- Passes the drive from a pinion to a wheel in the side of a robot's wrist.
- Pinion: 19 teeth. Wheel: 49 teeth. Both module 4, with 280 mm between their axes.
- Datum: the common lower face of the gears. The pinion is 30 mm wide and the wheel 26 mm.
- Runs on a cylindrical roller bearing, 60 x 110 x 28 mm, which lies at 2 to 30 mm above the datum on a fixed pin.
- The pin's place on the housing is free, and it can be shifted by 0.5 mm each way at assembly before it is fixed: beyond that the heads of its M12 screws meet the wall of their 51 mm recess.
- Load: 1,800 N m peak at the wheel, in both directions.
- Flanks stay as hardened, with no grinding, yet the play in both meshes must be taken out.
- Oil bath.
- Quantity: 600 a year.

With 36 teeth the gear would fit exactly between its mates, in line with them, and shifting it sideways would hardly change the play. I take 37. The three axes then need 284 mm in a straight line, so the idler sits about 23 mm off the line, and pushing it toward the line closes both meshes together. Before the quench takes its share, teeth cut 0.06 mm thin on each gear leave 0.12 mm of play in each mesh. Closing that takes a shift of 0.98 mm, and the pin has only 0.5 mm. As drawn, its screw holes in the housing are centred on the idler's place before the shift, so up to half the play would stay. They must move 0.6 mm toward the line: the pin then reaches shifts from 0.1 to 1.1 mm.

At the wheel's 98 mm pitch radius the peak is 18.4 kN, about 700 N on each millimetre of its 26 mm face. Each tooth also bends both ways in every turn. That calls for 16MnCr5 with case-hardened teeth, hobbed slightly thin for the quench.

The gear is a plain ring, 30 mm wide to match the pinion. Its bore is ground 0.03 mm tight on the bearing, and a 2 mm shoulder locates it. Between bore and tooth root 14 mm of rim remain.

CAD program (build123d, mm):

```python
"""Idler, its axis on z. Its lower face, the brief's datum, lies at z = 146."""

import math
from typing import NamedTuple
from build123d import *

TIGHT = 0.03
BACK_SLOPE, LIP_SLOPE = (math.tan(math.radians(a)) for a in (30, 20))  # of the lead-in at a bore's far end; of one that enters a seal against its lip
CENTRE = (0, 0)


def polar(r, angle, centre=CENTRE):
    return centre[0] + r * math.cos(math.radians(angle)), centre[1] + r * math.sin(math.radians(angle))


GEAR_5 = (4, 19, 37, 49)  # module, pinion, idler, wheel
CHEEK_FLOOR = 144
IDLER_BEARING = (60, 110, 28)


def spot(axis, level, u, v):
    """The point at a level along an axis; u and v are the other two coordinates, in the order x, y, z."""
    return Vector({"X": (level, u, v), "Y": (u, level, v), "Z": (u, v, level)}[axis[-1]])


def heading(way):
    return spot(way, -1 if way[0] == "-" else 1, 0, 0)


def face_at(way, level, place=CENTRE):
    return Plane(spot(way, level, *place), x_dir=spot(way, 0, 1, 0), z_dir=heading(way))


def spun(axis, profile, place=CENTRE):
    """A revolved profile of (radius, level) or (radius, level, corner radius)."""
    with BuildPart() as part:
        with BuildSketch(Plane.XZ) as section:
            with BuildLine():
                Polyline(*(p[:2] for p in profile), close=True)
            make_face()
            for r, z, corner in (p for p in profile if len(p) > 2):
                fillet(section.vertices().sort_by_distance((r, z, 0))[0], corner)
        revolve(axis=Axis.Z)
    return part.solid().transform_shape(face_at(axis, 0, place).reverse_transform)


def cutters(features):
    return [solid for feature in features for solid in feature.solids()]


class Turned(NamedTuple):
    """Steps of (diameter, z where it ends) along z from start; grooves are (diameter, from, to). nose: the outer step that begins with a cone for a seal's lip, and that cone's length."""

    start: float
    outside: list
    inside: list = ()
    edge: float = 0.5
    grooves: list = ()
    nose: tuple = (None, 0)

    def contour(self, steps, side):
        """(radius, z) along the outside (side 1) or the inside (side -1), with its standing corners chamfered."""
        points, z = [], self.start
        for k, (d, end) in enumerate(steps):
            for other, level, way in ((k - 1, z, 1), (k + 1, end, -1)):
                drop = side * (d - steps[other][0]) / 2 if 0 <= other < len(steps) else math.inf
                c = min(self.edge, drop / 2)
                rise, run = (self.nose[1] * LIP_SLOPE, self.nose[1]) if (k, side, way) == (self.nose[0], 1, 1) else (c, c)
                points += [(d / 2 - side * rise, level), (d / 2, level + way * run)][::way] if c > 0 else [(d / 2, level)]
            z = end
        return [p for p in points if p[0] > self.edge]

    def solid(self):
        inner = self.contour(self.inside, -1) or [(0, self.start), (0, self.outside[-1][1])]
        with BuildPart() as part:
            add(spun("Z", [*self.contour(self.outside, 1), *inner[::-1]]))
            for d, low, high in self.grooves:
                add(ring(d, max(self.outside)[0] + 2, low, high), mode=Mode.SUBTRACT)
        return part.solid()


class Teeth(NamedTuple):
    """Involute teeth of 20 degrees, one of them on +x. For want of a gear grinder they stay as hardened, and are cut thinner by backlash, which takes up the quench"""

    module: float
    count: int
    low: float
    high: float
    backlash: float

    @property
    def tip(self):
        return self.module * (self.count + 2)

    def gaps(self):
        pitch, pressure = self.module * self.count / 2, math.radians(20)
        base, root, top = pitch * math.cos(pressure), pitch - 1.25 * self.module, self.tip / 2 + 0.2
        involute = lambda r: math.tan(math.acos(min(base / r, 1))) - math.acos(min(base / r, 1))
        half = lambda r: math.degrees(math.pi / 2 / self.count - self.backlash / 2 / pitch + involute(pitch) - involute(r))
        first, step = max(base, root), 360 / self.count
        radii = [first + (top - first) * t for t in (0, 0.1, 0.35, 0.7, 1)]
        from_gap = lambda modules: step / 2 - math.degrees(modules * self.module / root)
        filleted = base - root > self.module / 2  # a pinion's roots have the hob's fillet
        foot, edges = from_gap(0.2) if filleted else half(root), []
        for k in range(self.count):
            on = lambda r, angle: Vector(*polar(r, k * step + angle), self.low)
            for s in (-1, 1):
                edges.append(Edge.make_spline([on(r, s * half(r)) for r in radii]))
                ends = on(root, s * foot), on(first, s * half(first))
                if filleted:
                    edges.append(Edge.make_three_point_arc(ends[0], on(root + 0.22 * self.module, s * from_gap(0.475)), ends[1]))
                elif base > root:
                    edges.append(Edge.make_line(*ends))
            edges += [Edge.make_line(on(top, -half(top)), on(top, half(top))), Edge.make_line(on(root, foot), on(root, step - foot))]
        rim = Wire.make_circle(top + 2, Plane.XY.offset(self.low))
        return Solid.extrude(Face(rim, Wire.combine(edges)), (0, 0, self.high - self.low))


def ring(inside, outside, low, high):
    return spun("Z", [(inside / 2, low), (outside / 2, low), (outside / 2, high), (inside / 2, high)])


KEYS = {19: (6, 6, 2.8), 22: (6, 6, 2.8), 30: (8, 7, 3.3), 32: (10, 8, 3.3), 38: (10, 8, 3.3)}  # DIN 6885: width, height, depth in the hub


def key_bar(d, low, high, in_hub=False):
    width, _, depth = KEYS[d]
    return Pos(0, -width / 2, low) * Solid.make_box(d / 2 + depth - 0.3 * (not in_hub), width, high - low)


BACKLASH = {"motor pinion": 0.03, "centre wheel": 0.27, "lay wheel": 0.15, "layshaft": 0.08, "wheel 4": 0.16, "axis 5": 0.06}
GEAR_5_Y = (CHEEK_FLOOR + 2, CHEEK_FLOOR + 28)
IDLER_TOP = GEAR_5_Y[0] + 30  # the pinion's mesh is the wider one
PINION_5_TEETH, IDLER_TEETH = (Teeth(GEAR_5[0], count, GEAR_5_Y[0], IDLER_TOP, BACKLASH["axis 5"]) for count in GEAR_5[1:3])
IDLER_SHOULDER = IDLER_TOP - IDLER_BEARING[2]
IDLER_WHEEL = Turned(GEAR_5_Y[0], [(IDLER_TEETH.tip, IDLER_TOP)], [(102, IDLER_SHOULDER), (IDLER_BEARING[1] - TIGHT, IDLER_TOP)])
blank = IDLER_WHEEL
cuts = ()
teeth = IDLER_TEETH
keyed = None

with BuildPart() as part:
    add(blank.solid())
    if cuts:
        add(cutters(cuts), mode=Mode.SUBTRACT)
    if keyed:
        add(key_bar(keyed, blank.start - 1, blank.outside[-1][1] + 1, True), mode=Mode.SUBTRACT)
    if teeth:
        add(teeth.gaps(), mode=Mode.SUBTRACT)

result = part.part
```
